Air enters a vane pump by two ways, a suction line at up to 0.6 bar vacuum and a second inlet open to the dusty room, and each needs its own paper cartridge, which the operator cleans monthly without tools. The box for both goes on a flat pump face 70 mm beside the shaft axis, over a 0.5 mm gasket; 57 mm from the pump's outer end that face has the main inlet 19 mm above the axis and the second 47 mm below, with four M6 threads 38 mm to either side, 14 mm above and 50 mm below. Cartridges of 56 x 80 and 44 x 80 mm stand on tubes pressed into 22 mm holes in line with the inlets, a cover is held by four M6 hand knobs, and a G 1/2 suction port and a G 3/4 vacuum valve enter from above; 400 a year.

Two air streams at different pressures share one box, so it has two rooms with a wall between. Sand-cast aluminium gives both rooms in one piece at 400 a year, with 1 degree of draft toward the open front. The cartridges pull straight out there once the cover is off.

The dividing wall is 6 mm thick and spans 102 mm, with vacuum on one side only. Taken as a strip held at its ends, it sees 0.06 x 102² / 8 = 78 N mm per mm of width; over 6² / 6 = 6 mm² that is 13 N/mm², low for this alloy.

The outer walls are also 6 mm, but the roof is 12 mm to give the port and valve threads length. The floor is 11 mm, milled to 8.5 mm under the cartridges and screw heads, so the seats are flat and the pressed-in tubes still have depth. Three 10 mm holes in the underside admit room air, where falling dust does not settle into them.

The model, in CadQuery:

```python
"""Filter box."""

from math import radians, tan
import cadquery as cq

DRAFT = 1
SLOPE = tan(radians(DRAFT))
FIBRE = 0.5  # hard gaskets of the screwed joints
G12, G34, PIPE_PITCH = 20.96, 26.44, 1.814  # ISO 228 G 1/2 and G 3/4
THREADS = {6: (1, 5), G12: (PIPE_PITCH, 19), G34: (PIPE_PITCH, 24.5)}  # pitch, tap drill
CLEAR = {6: 6.6, 8: 9, 10: 12}
PAD_Y = -70
INLET_Z = 19
REFILL_Z = -47
WALL = 6
ROOF = 12
VALVE_X = -85
PORT_X = -34
SUCTION_Y = -120
SPOT_Z, SEALING_RING = 59, (27.3, 31.9, 2)  # DIN 7603 ring under each valve
RING_SEAT = 32.25, SPOT_Z - SEALING_RING[2]  # centres that ring
TOP_PORTS = (VALVE_X, G34, [(38, SPOT_Z - 0.5), RING_SEAT]), (PORT_X, G12, [(27, SPOT_Z)])  # place, thread, spot faces and their heights
BOX_W = 114
BOX_H = 143
BOX_X = -57
BOX_Z = -10
BOX_Y = -154
BOX_BACK, BOX_FLOOR, BOX_CHAMFER = PAD_Y - FIBRE, 11, 9
PARTITION_Z, BREATHER_D = -17.5, 10
MAIN_FILTER = (56, 24, 80)
REFILL_FILTER = (44, 24, 80)
FILTER_Y = -79
HOLDER_SEAT = 22
BOX_SCREWS = [(BOX_X + x, z) for x in (-38, 38) for z in (14, -50)]
KNOB_X, KNOB_TOP, KNOB_LOW = 41.5, 32, -28
KNOBS = [(BOX_X + x, z) for x in (-KNOB_X, KNOB_X) for z in (KNOB_TOP, KNOB_LOW)]
BREATHERS = [(BOX_X + x, SUCTION_Y) for x in (-30, 0, 30)]
Y = cq.Vector(0, 1, 0)
Z = cq.Vector(0, 0, 1)


def at_y(y, places):
    return [(x, y, z) for x, z in places]


def at_z(z, places):
    return [(x, y, z) for x, y in places]


def holes(body, places, way, d, depth):
    for p in places:
        body = body.cut(cq.Workplane(obj=cq.Solid.makeCylinder(d / 2, depth, cq.Vector(*p), way)))
    return body


def tapped(body, places, way, d, depth):
    """Threaded holes, drilled three pitches deeper."""
    pitch, drill = THREADS[d]
    body = holes(body, places, way, d, depth)
    return holes(body, places, way, drill, depth + 3 * pitch)


def top_ports(body, y, depth):
    for x, thread, spots in TOP_PORTS:
        for d, z in spots:
            body = holes(body, [(x, y, z)], Z, d, 7)
        body = tapped(body, [(x, y, z)], -Z, thread, depth)
    return body


def room(half):
    """Drafted room, from the corners of its right half, top to bottom."""
    points = [(z, BOX_X + x) for x, z in half] + [(z, BOX_X - x) for x, z in reversed(half)]
    mouth = cq.Sketch().polygon([*points, points[0]]).vertices().fillet(4)
    return (
        cq.Workplane("ZX", origin=(0, BOX_Y, 0))
        .placeSketch(mouth)
        .extrude(BOX_BACK - BOX_FLOOR - BOX_Y, taper=DRAFT)
    )


def box_rooms():
    """The vacuum room above and the second inlet's room below, with the lugs for the knobs."""
    top, low = BOX_Z + BOX_H / 2 - ROOF, BOX_Z - BOX_H / 2 + WALL
    side = BOX_W / 2 - WALL
    lug = KNOB_X * 1.1 - 22 / 2
    upper = room([
        (side, top),
        (side, KNOB_TOP + 7.5),
        (lug, KNOB_TOP + 7.5),
        (lug, KNOB_TOP - 7.5),
        (side, KNOB_TOP - 7.5),
        (side, PARTITION_Z + WALL / 2),
    ])
    lower = room([
        (lug, PARTITION_Z - WALL / 2),
        (lug, KNOB_LOW - 7.5),
        (side, KNOB_LOW - 7.5),
        (side, low),
    ])
    return upper, lower


def box_body():
    outline = cq.Sketch().rect(BOX_H, BOX_W).vertices().fillet(4)
    body = (
        cq.Workplane("ZX", origin=(BOX_X, BOX_Y, BOX_Z))
        .placeSketch(outline)
        .extrude(BOX_BACK - BOX_Y, taper=DRAFT)
    )
    low = BOX_Z - BOX_H / 2 + (BOX_BACK - BOX_Y) * SLOPE
    corner = (
        cq.Workplane("YZ")
        .polyline([
            (BOX_BACK - BOX_CHAMFER - 1, low - 1),
            (BOX_BACK + 1, low - 1),
            (BOX_BACK + 1, low + BOX_CHAMFER + 1),
        ])
        .close()
        .extrude(-BOX_W)
    )
    body = body.cut(corner)
    for space in box_rooms():
        body = body.cut(space)
    return body.faces("|Y").faces(">Y[-2]").edges().fillet(2.5)


floor = BOX_BACK - BOX_FLOOR
box = box_body()
for z, (d, *_) in ((INLET_Z, MAIN_FILTER), (REFILL_Z, REFILL_FILTER)):
    box = holes(box, [(BOX_X, FILTER_Y, z)], -Y, d + 1, FILTER_Y - BOX_Y)
    box = holes(box, [(BOX_X, floor, z)], Y, HOLDER_SEAT, BOX_FLOOR)
box = holes(box, at_y(floor, BOX_SCREWS), Y, 12, FILTER_Y - floor)
box = holes(box, at_y(floor, BOX_SCREWS), Y, CLEAR[6], BOX_FLOOR)
box = tapped(box, at_y(BOX_Y, KNOBS), Y, 6, 18)
box = top_ports(box, SUCTION_Y, ROOF + 4)
box = holes(box, at_z(BOX_Z - BOX_H / 2, BREATHERS), Z, BREATHER_D, 2 * WALL)

result = box
```
